Thirteen cables and tubes, 2.5 to 6.5 mm thick, cross a robot's shoulder joint round the tail of its motor. They need a bed there, to which one 3.6 mm cable tie can hold them, side by side and off the motor's hot brake. Two of them turn back under the same tie to reach the motor's plugs. The joint swings 215°, and the cables pull at the tie on every move.

Measure backwards from the motor's mounting face. The motor body is 80 mm square and 56 mm long. The brake follows, 76 mm in diameter, and ends at 100 mm. The face's mounting ring has two M3 threads, 48.5 mm to either side of the axis. From 66 mm back, everything, cables included, must fit in a bore of 98.8 mm. It is enclosed, with grease about. Make 400 a year.

The bed is a thin sleeve round the brake, 77 mm inside and 1.2 mm thick, so 0.5 mm of air separates it from the hot metal. At 39.7 mm outer radius it leaves 9.7 mm to the bore. The thickest cable with its tie needs about 8.

Two legs, 18 by 3 mm, run forward past the flat sides of the motor to feet with one M3 screw each. The sleeve begins just behind the motor body and stops 6 mm short of the brake's end.

Eight pegs, 3.5 mm thick and 4.5 mm high, stand in pairs. Each pair leaves 4.6 mm between its pegs for the tie, so it can't creep along the sleeve. They also bound the bundle at both edges, and each returning cable on one side.

Pegs that point several ways would need slides in a mould. Printed in PA12 powder, standing on the sleeve, they need no tooling at 400 a year.

The part in FreeCAD (millimetres):

```python
"""J2 guide. Its axis is y; the motor's mounting face is at y = 24, and backwards is toward -y."""

import math
import FreeCAD as App
import Part
from FreeCAD import Vector

SEAM = 0.5  # gap between the guide and the motor body
CLEARANCE = {2.5: 2.9, 3: 3.4, 4: 4.5, 5: 5.5, 6: 6.6, 8: 9, 10: 11}


class Motor:
    """AC servo with brake and encoder; the flange's face is z = 0, the shaft points to +z."""
    def __init__(self, frame, stator_length, brake_d, brake_length):
        self.frame = frame
        self.stator_length = stator_length
        self.brake_d = brake_d
        self.brake_length = brake_length


MOTOR_750 = Motor(80, 56, 76, 44)
J2_SEAT_Y = 42
J2_ADAPTER = (116, 6, 18, 2)  # cup, flange, depth, O-ring's cord
GUIDE_GAP, GUIDE_WALL, GUIDE_SHORT, GUIDE_PEG = 0.5, 1.2, 6, (3.5, 4.5)  # air round the brake, wall, short of its rear, pegs
GUIDE_LEG, GUIDE_FOOT, GUIDE_SCREW = (18, 3), (12.5, 4), 8.5  # foot and screw from the motor's side
X = Vector(1, 0, 0)
Y = Vector(0, 1, 0)


def post(at, out, d, length):
    """A cylinder from a point."""
    return Part.makeCylinder(d / 2, length, at, out)


LINES = {"J2 power": 6.5, "J2 encoder": 4, "J3 power": 5.5, "J3 encoder": 4, "J4 power": 4.5, "J4 encoder": 4, "J5 power": 4.5, "J5 encoder": 4,
         "J6 power": 4.5, "J6 encoder": 4, "signal": 4, "air": 4, "forearm earth": 2.5}
TIE_Y = -63
TIE = (3.6, 1.1, 6)

motor = MOTOR_750
r = motor.brake_d / 2 + GUIDE_GAP + GUIDE_WALL


def tied_d(line):
    return LINES[line] + 0.2


def tied_r(line):
    return r + tied_d(line) / 2


def side_by_side(middle, *lines):
    """Angles of lines that touch each other on a guide."""
    widths = [math.degrees(tied_d(line) / tied_r(line)) for line in lines]
    return {line: middle + sum(widths[:k]) + (widths[k] - sum(widths)) / 2 for k, line in enumerate(lines)}


TIED = side_by_side(275, "J2 encoder", "air", "signal", "J6 encoder", "J6 power", "J5 encoder", "J5 power", "J4 encoder", "J4 power", "forearm earth", "J3 encoder", "J3 power", "J2 power")
RETURN = {"J2 power": 378, "J2 encoder": 175}

face, lines = J2_SEAT_Y - J2_ADAPTER[2], list(TIED)
(width, thickness), (foot, height), (peg, proud) = GUIDE_LEG, GUIDE_FOOT, GUIDE_PEG
front = face - motor.stator_length - SEAM
rear = face - motor.stator_length - motor.brake_length + GUIDE_SHORT
side = motor.frame / 2 + SEAM
leg = [(r - GUIDE_WALL - 3, front), (side, front), (side, face), (side - SEAM + foot, face), (side - SEAM + foot, face - height),
       (side + thickness, face - height), (side + thickness, front - thickness), (r - GUIDE_WALL - 3, front - thickness)]
edges = [run[line] + way * math.degrees((tied_d(line) + peg + 1) / 2 / r) for run in (TIED, RETURN) for line, way in ((lines[0], -1), (lines[-1], 1))]

profile = Part.makePolygon([Vector(x, y, -width / 2) for x, y in leg + leg[:1]])
right_leg = Part.Face(profile).extrude(Vector(0, 0, width))
left_leg = right_leg.mirror(Vector(0, 0, 0), X)

pegs = []
for angle in edges:
    a = math.radians(angle)
    for way in (1, -1):
        y = TIE_Y + TIE[0] / 2 + way * (TIE[0] + peg + 1) / 2
        pegs.append(post(Vector(0, y, 0), Vector(math.cos(a), 0, math.sin(a)), peg, r + proud))

guide = post(Vector(0, front, 0), -Y, 2 * r, front - rear)
guide = guide.multiFuse([right_leg, left_leg] + pegs).removeSplitter()
guide = guide.cut(post(Vector(0, front, 0), -Y, 2 * (r - GUIDE_WALL), front - rear))
for way in (1, -1):
    screw = Vector(way * (motor.frame / 2 + GUIDE_SCREW), face, 0)
    guide = guide.cut(post(screw, -Y, CLEARANCE[3], height))

result = guide.removeSplitter()
Part.show(result)
```
